This cap closes the top of an under-sink water heater, holds the sheet-steel sleeve in shape and keeps the foam inside down. Two water pipes pass through it.

- Sleeve: 230 × 240 mm outside, corner radius 45, sheet 0.46 mm. The cap covers its upper edge.
- Screws: 3.5 × 13 tapping screws come through the sleeve 4.5 mm below that edge, one on each side 71 mm forward of centre and one at the rear middle.
- Pipes: at 50 mm left and right of centre, 40 mm back. Each has a rubber grommet for a 25 mm hole, with a groove 2.5 mm wide.
- Splash water from above; live parts are below, so the material must be flame-retardant.
- Foam leaves a free border 15 mm wide and 20 mm deep under the cap.
- 50,000 a year.

A shallow lid with a skirt does all three jobs, and at this volume it is injection moulded, in V0 ABS.

The face is 2.5 mm thick because the grommets' grooves ask for it. Round it runs a brim 7 mm high that overhangs the sleeve by 0.8 mm and hides the cut edge. The skirt goes 11 mm further into the sleeve, 1.6 mm thick and with 0.3 mm of play, so that it enters easily.

That play would let a screw pull the thin sheet into a dent. At each screw an 8 mm wide pad therefore fills it to 0.03 mm at the pad's root and, with the draft, 0.08 mm at the screw. The skirt alone gives a screw little thread, so two tabs, each 3 mm thick, stand behind it and share the same 2.8 mm pilot hole. The tabs end 11.2 mm in from the sleeve's face, within the foam's free border. Skirt and tabs are drafted for the mould.

CAD program (FreeCAD, mm):

```python
"""Top cap, modelled upside down: outer face on z = 0, skirt toward +Z, rear toward +Y."""

import math

import FreeCAD as App
import Part
from FreeCAD import Vector

WIDTH = 230
DEPTH = 240
CORNER = 45
WALL, ROOT_R, DRAFT, LEAST_DRAFT = 2.5, 0.8, 1, 0.6
RIM, RIM_OVER, RIM_ROUND = 7, 0.8, 3
SKIRT_H, SKIRT_T, SKIRT_PLAY, PAD_W, PAD_PLAY = 11, 1.6, 0.3, 8, 0.03
SLEEVE_T = 0.46
SCREW_Y, SCREW_IN = -71, 4.5
CAP_PILOT = 2.8
TAB_W = 10
TAB_T = 3
TAB_PITCH = 4.4
TAB_IN = 11.2
SIDE_SCREWS = [((WIDTH / 2, SCREW_Y), (1, 0)), ((-WIDTH / 2, SCREW_Y), (-1, 0))]
TOP_SCREWS = [*SIDE_SCREWS, ((0, DEPTH / 2), (0, 1))]
PORT_X = 50
PORT_Y = 40
GROMMET_HOLE = 25

Z_AXIS = Vector(0, 0, 1)


def plan(inset):
    """The housing's outline, set in from the sleeve's outer face."""
    return WIDTH - 2 * inset, DEPTH - 2 * inset, CORNER - inset


def rounded_rect(length, width, radius, z):
    """A centred rectangular wire with round corners, at height z."""
    x, y = length / 2, width / 2
    a, b = x - radius, y - radius
    return Part.Wire([
        Part.makeLine(Vector(x, -b, z), Vector(x, b, z)),
        Part.makeCircle(radius, Vector(a, b, z), Z_AXIS, 0, 90),
        Part.makeLine(Vector(a, y, z), Vector(-a, y, z)),
        Part.makeCircle(radius, Vector(-a, b, z), Z_AXIS, 90, 180),
        Part.makeLine(Vector(-x, b, z), Vector(-x, -b, z)),
        Part.makeCircle(radius, Vector(-a, -b, z), Z_AXIS, 180, 270),
        Part.makeLine(Vector(-a, -y, z), Vector(a, -y, z)),
        Part.makeCircle(radius, Vector(a, -b, z), Z_AXIS, 270, 360),
    ])


def tapered(length, width, radius, z_start, z_end, draft):
    """A rounded block that narrows from z_start to z_end."""
    inset = abs(z_end - z_start) * math.tan(math.radians(draft))
    start = rounded_rect(length, width, radius, z_start)
    end = rounded_rect(length - 2 * inset, width - 2 * inset, radius - inset, z_end)
    return Part.makeLoft([start, end], True, True)


def round_bottom(solid, radius):
    """Fillet all edges of the lowest face."""
    bottom = min(solid.Faces, key=lambda face: face.CenterOfMass.z)
    return solid.makeFillet(radius, bottom.Edges)


holes = [(-PORT_X, PORT_Y), (PORT_X, PORT_Y)]
hole_d = GROMMET_HOLE

skirt = SLEEVE_T + SKIRT_PLAY
rim = round_bottom(tapered(*plan(-RIM_OVER), RIM, 0, DRAFT), RIM_ROUND)
wall = tapered(*plan(skirt), RIM, RIM + SKIRT_H, LEAST_DRAFT)
pocket = round_bottom(
    tapered(*plan(skirt + SKIRT_T), RIM + SKIRT_H, WALL, LEAST_DRAFT), ROOT_R
)
cap = rim.fuse(wall).cut(pocket)

# Each screw draws the sleeve onto a pad, and bites in the skirt and in two tabs behind it.
# They are drawn with the screw's spot at the origin and its way out along +X.
pad_h = 2 * SCREW_IN
pad_inset = pad_h * math.tan(math.radians(LEAST_DRAFT))
pad_x, pad_y = SKIRT_T / 4, PAD_W / 2
pad = Part.makeWedge(
    -pad_x, 0, -pad_y, -pad_y + pad_inset, -pad_x + pad_inset,
    pad_x, pad_h, pad_y, pad_y - pad_inset, pad_x - pad_inset,
)
pad = pad.rotated(Vector(0, 0, 0), Vector(1, 0, 0), 90)
pad = pad.translated(Vector(-SLEEVE_T - PAD_PLAY - SKIRT_T / 4, 0, RIM))

tab_x = TAB_T / 2 - TAB_IN
tab = tapered(TAB_T, TAB_W, 0.8, WALL, RIM + SCREW_IN + TAB_W / 2, DRAFT)
tab_pair = [
    tab.translated(Vector(tab_x, 0, 0)),
    tab.translated(Vector(tab_x + TAB_PITCH, 0, 0)),
]
pilot = Part.makeCylinder(
    CAP_PILOT / 2, TAB_IN, Vector(-TAB_IN, 0, RIM + SCREW_IN), Vector(1, 0, 0)
)

for spot, way in TOP_SCREWS:
    angle = math.degrees(math.atan2(way[1], way[0]))
    added = [
        shape.rotated(Vector(0, 0, 0), Z_AXIS, angle).translated(Vector(*spot, 0))
        for shape in [pad, *tab_pair]
    ]
    drilled = pilot.rotated(Vector(0, 0, 0), Z_AXIS, angle).translated(Vector(*spot, 0))
    cap = cap.multiFuse(added).cut(drilled)

for x, y in holes:
    cap = cap.cut(Part.makeCylinder(hole_d / 2, RIM, Vector(x, y, 0)))

result = cap.removeSplitter()
Part.show(result)
```
